Two long members form the table of a wet stone grinder, and this is one of them. It rests on four steel supports with their tops level. Measured from the first support's centre, they are at 0, 1,140, 2,840 and 3,980 mm. The slabs must lie exactly 50 mm above the support tops, and the member may run up to 100 mm past the outer supports.

Assume one member carries a whole 300 kg slab, spread over the middle span, and keep the sag under 4 mm. Grinding also pushes it sideways with 200 N. Slabs get slid across it, and water and grit are constant. 24 a year.

The height is fixed at 50 mm, so stiffness has to come from the width and wall. I choose 100 x 50 x 2.5 mm S235 hollow section, laid flat.

On the 1,700 mm middle span the slab gives 3,000 x 1,700 / 8 = 640 N m, which is about 51 MPa. Taken as simply supported, the tube sags 2.9 mm; running on over the other supports makes it less. Lying flat, it is about three times as stiff sideways as vertically, which suits the grinding push, and offers the stone a flat seat 90 mm wide. The 5 mm corner radii let a slab slide on without catching.

It is one sawn length of 4,144 mm, 82 mm past the outer supports, with open ends that take push-in plugs. It is welded to the supports and painted.

The model, in FreeCAD:

```python
"""Table tube: z runs along it from the sawn end, 82 mm outside the first support's centre; y points up from mid-height, 25 mm above the support tops."""

import FreeCAD as App
import Part
from FreeCAD import Vector

LENGTH = 4150
TUBE_W, TUBE_H, TUBE_WALL, TUBE_R = 100, 50, 2.5, 5
PLUG_T = 3
FRAME_TUBE = (TUBE_W, TUBE_H, TUBE_WALL, TUBE_R)
TABLE_TUBE = FRAME_TUBE, LENGTH - 2 * PLUG_T


def rounded_bar(w, h, r, length):
    bar = Part.makeBox(w, h, length, Vector(-w / 2, -h / 2, 0))
    corners = [e for e in bar.Edges if abs(e.CenterOfMass.z - length / 2) < 0.01]
    return bar.makeFillet(r, corners)


def tube(section, length):
    w, h, wall, r = section
    outer = rounded_bar(w, h, r, length)
    inner = rounded_bar(w - 2 * wall, h - 2 * wall, r - wall, length)
    return outer.cut(inner)


result = tube(*TABLE_TUBE)
Part.show(result)
```
